Each robot has two eyes made of light dots, so 1,600 of these a year. The part brings the light of 72 LEDs to the front of a dark panel and also holds their circuit board.

Take the panel's back face as z = 0, with z forward, and the eye's centre as the origin. The panel is 3 mm thick, with 7 mm holes at 10 mm pitch: 8 columns by 10 rows, less the corners and less the four just above the centre. The board is 92 × 112 mm and 1.6 mm thick, with an LED behind each hole and 3.2 mm holes at ±41 and ±51 mm. It should stand about 10 mm behind the panel so that the dots light evenly. All this passes through an opening of 96 × 116 mm in the cover behind. People will poke the dots with their fingers.

Seventy-two pegs on a plate are only practical as one moulding. I use polycarbonate, which passes the light and doesn't crack when poked.

The plate is 92 × 112 × 2 mm, so it passes the cover's opening with 2 mm to spare on each side. Bonded to the back of the panel, it spreads a finger's push over a wide area.

The pegs are 6.6 mm at the root, with 2° of draft so that all 72 leave the mould. They are 2.8 mm high and end 0.2 mm below the panel's front, where cloths don't catch on them.

Four bosses, 9 mm long, hold the board 11 mm behind the panel, so each LED's light can spread before it reaches its peg. They are cored to 2.4 mm for 2.9 mm tapping screws, which saves inserts. The cores stop at the plate, so nothing shows at the front.

CAD program (FreeCAD, mm):

```python
"""Eye lens."""

import math
import FreeCAD as App
import Part
from FreeCAD import Vector

WALL = 3  # thickness of the panel
SIDES = (-1, 1)


def tan(degrees):
    return math.tan(math.radians(degrees))


def peg(at, way, d, length, draft):
    """A round pin from a point along a way; with draft it narrows toward its end."""
    return Part.makeCone(d / 2, d / 2 - length * tan(draft), length, Vector(*at), Vector(*way))


def grid(centre, dx, dy):
    return [(centre[0] + a * dx / 2, centre[1] + b * dy / 2) for a in SIDES for b in SIDES]


DOT_PITCH = 10
DOT_D = 7
EYE = (92, 112)
LENS_T = 2
LENS_BOSS = 9
LEDS = [((i - 3.5) * DOT_PITCH, (j - 4.5) * DOT_PITCH) for j in range(10) for i in range(8) if not (i in (0, 7) and j in (0, 9))]
DOTS = [(u, v) for u, v in LEDS if not (abs(u) < DOT_PITCH and 0 < v < 2 * DOT_PITCH)]  # the pupil stays dark
EYE_SCREWS = grid((0, 0), EYE[0] - 10, EYE[1] - 10)

lens = Part.makeBox(EYE[0], EYE[1], LENS_T, Vector(-EYE[0] / 2, -EYE[1] / 2, -LENS_T))
lens = lens.makeFillet(5, [e for e in lens.Edges if e.BoundBox.ZLength > LENS_T / 2])

pegs = [peg((u, v, 0), (0, 0, 1), DOT_D - 0.4, WALL - 0.2, 2) for u, v in DOTS]
pegs += [peg((u, v, -LENS_T), (0, 0, -1), 6.2, LENS_BOSS, 0.6) for u, v in EYE_SCREWS]
lens = lens.multiFuse(pegs).removeSplitter()

holes = [peg((u, v, -LENS_T - LENS_BOSS), (0, 0, 1), 2.4, LENS_BOSS, 0.6) for u, v in EYE_SCREWS]
lens = lens.cut(holes)

result = lens
Part.show(result)
```
